- Task: join the still end of an edge-welded bellows to a vacuum lid, leak-tight.
- Datum: the lid's upper face, on the stem axis.
- Lid: bore 24 mm, running 9 mm down from the datum. The weld is made from below, on the vacuum side.
- Bellows above: 33 mm outside, 19 mm inside, made of 0.1 mm sheet, welded at its outer edge.
- A 16 mm stem slides through and must not touch.
- An aluminium housing stands on the datum face. Its 38.05 mm bore has to be centred on the stem.
- Height free above the datum: 6 mm.
- Vacuum inside, air outside, baked at 150 °C.
- 400 a year.

One turned ring can do three jobs: seal to the lid, carry the bellows and centre the housing. 304L welds cleanly to the lid and to the stainless bellows.

- The spigot is 23.95 mm across and 9 mm long, so its end comes level with the vacuum side of the lid, where the torch reaches.
- The collar is 37.95 mm across and 3 mm high. It locates the housing bore with 0.1 mm of play on diameter.
- Sheet of 0.1 mm would burn away before a thick ring melted. The ring therefore ends in a lip 0.5 mm thick and 33 mm across, undercut to 30 mm, which heats with the sheet.
- The 19 mm bore matches the bellows and leaves 1.5 mm round the stem.

CAD program (FreeCAD, mm):

```python
"""Fixed ring. Welded into the bonnet; its collar centres the housing."""

import FreeCAD as App
import Part
from FreeCAD import Vector

PLATE_T = 8
BONNET_BORE = 24
SPIGOT_H = 1
BELLOWS_OD, BELLOWS_ID, FIXED_T = 33, 19, 3
LIP_H, LIP_T, LIP_ROOT = 2, 0.5, 30  # thin lip to which the bellows is edge-welded
SLIP = 0.05
TUBE_BORE = 38


def turned(*steps, bore, z=0):
    """A solid of (diameter, length) steps that rise from z."""
    bottom = z
    cylinders = []
    for diameter, length in steps:
        cylinders.append(Part.makeCylinder(diameter / 2, length, Vector(0, 0, z)))
        z += length
    body = cylinders[0].multiFuse(cylinders[1:])
    hole = Part.makeCylinder(bore / 2, z - bottom + 2, Vector(0, 0, bottom - 1))
    return body.cut(hole).removeSplitter()


spigot = PLATE_T + SPIGOT_H

result = turned((BONNET_BORE - SLIP, spigot), (TUBE_BORE - SLIP, FIXED_T), (LIP_ROOT, LIP_H - LIP_T), (BELLOWS_OD, LIP_T),
                bore=BELLOWS_ID, z=-spigot)
Part.show(result)
```
